Two fingers pull this part up a tube to open a fish gripper, and a spring returns it. Heights are from the tube's lower end.

- The tube is 19 mm across.
- A 4 mm pin passes through tube and part from front to back, 11 mm up at rest, and moves up 13 mm with the part. It runs in slots in the tube, so the part can't turn. The pin's head and the washer at its far end are 7 mm across, with 22.9 mm between them.
- A second pin, 33 mm up, ends flush with the tube. Nothing else keeps it in, so this part must cover it at every point of the stroke.
- The jaws' shoulders reach 5 mm up at rest. The display box starts at 90 mm.

The pull is up to 25 N, with wet, cold fingers. Width over all: 65 mm at most. It lives outdoors in sun and spray. 30,000 a year.

A sleeve with two wings suits the pull: one finger each side keeps the force on the tube's axis, so the sleeve doesn't jam. It is moulded in ASA, which stands sunlight.

The sleeve is 25 mm across and 48.5 mm long, and starts 6 mm up. So it covers 6 to 54.5 mm at rest and 19 to 67.5 mm when pulled, and the pin at 33 mm stays in. The bore is 19.4 mm in the middle and opens toward both ends, because two cores meet there and need draft.

The wings span 57 mm. Their undersides curve into a hook that keeps a wet finger from sliding off, and their edges are rounded to 2.2 mm. They are 10 mm deep, so pockets 7.5 mm deep core them from behind and avoid sink marks.

Flat seats 22.8 mm apart take the pin's head and washer, which leaves the plastic 0.1 mm of play. Two fine rings and a round mark finish the outside.

The model, in OpenSCAD:

```openscad
/*
Trigger.

The origin is on the tube's axis at the sleeve's lower end, which is 6 mm above the tube's lower end at rest.
CAM_Z and TRIGGER_Z are heights above the jaw tips, which are 32 mm below the tube's lower end.
*/

$fn = 96;
eps = 0.01;

DRAFT = 1;
CORE_DRAFT = 0.5;
CORE_SLOPE = tan(CORE_DRAFT);
CAM_Z = 43;
RIVET_GRIP = 22.8;
PIN_HOLE = 4.1;
TRIGGER_Z = 38;
TRIGGER_D = 25;
TRIGGER_L = 48.5;
RINGS = [14, 28];
RING_W = 1.7;
RING_H = 0.25;
MARK_UP = 20;
MARK_D = 7.5;
WING = [[19.5, TRIGGER_L, 6], [28.5, 44.7, 2.4], [28, 37.7, 2.4], [12, 43.5, 5.2], [12, 29.5, 3]];
WING_DEPTH = 10;
WING_R = 2.2;
WING_POCKET = [[14.3, 44.7], [19.5, 44.4], [24.7, 42.4]];
WING_POCKET_W = 2.8;
WING_POCKET_L = 7.5;
TRIGGER_BORE = 19.4;
WALL = 2;


// The arc at corner p, between corners a and b of a clockwise outline, moved inward by inset.
function corner_arc(a, p, b, r, inset) =
    let (
        u = (p - a) / norm(p - a),
        v = (b - p) / norm(b - p),
        nu = [u.y, -u.x],
        nv = [v.y, -v.x],
        turn = atan2(cross(u, v), u * v),
        side = turn < 0 ? 1 : -1,
        center = p + side * r * (nu + nv) / (1 + nu * nv),
        start = atan2(nu.y, nu.x),
        steps = ceil(abs(turn) / 5)
    )
    [for (i = [0:steps])
        let (angle = start + turn * i / steps)
        center - (side * r - inset) * [cos(angle), sin(angle)]];

// An outline through corners [x, y, radius], listed clockwise.
function rounded(corners, inset = 0) =
    let (n = len(corners), points = [for (c = corners) [c.x, c.y]])
    [for (i = [0:n - 1])
        each corner_arc(points[(i + n - 1) % n], points[i], points[(i + 1) % n], corners[i][2], inset)];

function both_sides(corners) =
    concat(corners, [for (i = [len(corners) - 1:-1:0]) [-corners[i].x, corners[i].y, corners[i][2]]]);

function arc_center(a, b, c) =
    let (u = b - a, v = c - a)
    a + [v.y * (u * u) - u.y * (v * v), u.x * (v * v) - v.x * (u * u)] / (2 * cross(u, v));


// Local x and y become x and z, and local z points to the front.
module upright(y = 0, z = 0) {
    translate([0, y, z]) rotate([90, 0, 0]) children();
}

// The wings are one plate, with its front and back edges rounded.
module wings() {
    corners = both_sides(WING);
    steps = 10;
    flat = WING_DEPTH / 2 - WING_R;
    // each layer is [inset, height]
    layers = [
        for (side = [-1, 1], i = [0:steps])
            let (angle = 90 * (side < 0 ? i / steps - 1 : i / steps))
            [WING_R * (1 - cos(angle)), side * flat + WING_R * sin(angle)]
    ];
    n = len(rounded(corners));
    last = len(layers) - 1;

    upright()
        polyhedron(
            points = [for (l = layers) for (p = rounded(corners, l[0])) [p.x, p.y, l[1]]],
            faces = concat(
                [[for (j = [n - 1:-1:0]) j]],
                [for (k = [0:last - 1], j = [0:n - 1])
                    let (
                        next = (j + 1) % n,
                        a = k * n + j,
                        b = k * n + next,
                        c = b + n,
                        d = a + n
                    )
                    each [[a, b, c], [a, c, d]]],
                [[for (j = [0:n - 1]) last * n + j]]
            ),
            convexity = 6
        );
}

// It opens from the middle toward both ends.
module trigger_bore() {
    end_r = (TRIGGER_BORE + TRIGGER_L * CORE_SLOPE) / 2;
    rotate_extrude()
        polygon([
            [0, -eps], [end_r, -eps], [end_r, 0],
            [TRIGGER_BORE / 2, TRIGGER_L / 2],
            [end_r, TRIGGER_L], [end_r, TRIGGER_L + eps], [0, TRIGGER_L + eps]
        ]);
}

module wing_pockets() {
    // the wings are cored from behind
    center = arc_center(WING_POCKET[0], WING_POCKET[1], WING_POCKET[2]);
    radius = norm(WING_POCKET[0] - center);
    mouth = WING_POCKET_W / 2;
    bottom = mouth - WING_POCKET_L * tan(DRAFT);
    first = WING_POCKET[0] - center;
    last = WING_POCKET[2] - center;
    start = atan2(last.y, last.x);
    sweep = atan2(first.y, first.x) - start;

    for (side = [0, 1]) mirror([side, 0, 0])
        upright(y = WING_DEPTH / 2) {
            translate(center) rotate(start)
                rotate_extrude(angle = sweep, $fn = 192)
                    translate([radius, 0])
                        polygon([
                            [-mouth, -eps], [mouth, -eps],
                            [bottom, WING_POCKET_L], [-bottom, WING_POCKET_L]
                        ]);
            // each round end is a cone
            for (end = [WING_POCKET[0], WING_POCKET[2]])
                translate([end.x, end.y, -eps])
                    cylinder(h = WING_POCKET_L + eps, r1 = mouth, r2 = bottom);
        }
}

module mark() {
    difference() {
        upright(z = MARK_UP) cylinder(h = TRIGGER_D, d = MARK_D);
        cylinder(h = TRIGGER_L, r = TRIGGER_D / 2 - RING_H);
    }
}

// the sleeve and its two rings
module sleeve() {
    edge_r = 0.8;
    rotate_extrude()
        intersection() {
            offset(r = edge_r) offset(delta = -edge_r)
                translate([-TRIGGER_D / 2, 0]) square([TRIGGER_D, TRIGGER_L]);
            square([TRIGGER_D, TRIGGER_L]);
        }
    for (up = RINGS)
        translate([0, 0, up - RING_W / 2])
            cylinder(h = RING_W, r = TRIGGER_D / 2 + RING_H);
}

module rivet_seats() {
    for (side = [0, 1]) mirror([0, side, 0])
        upright(y = -RIVET_GRIP / 2, z = CAM_Z - TRIGGER_Z)
            cylinder(h = WALL, d = MARK_D);
}

module pin_hole() {
    upright(z = CAM_Z - TRIGGER_Z)
        cylinder(h = 2 * TRIGGER_D, d = PIN_HOLE, center = true);
}

module trigger() {
    difference() {
        union() {
            wings();
            sleeve();
        }
        union() {
            mark();
            trigger_bore();
            wing_pockets();
            rivet_seats();
            pin_hole();
        }
    }
}

trigger();
```
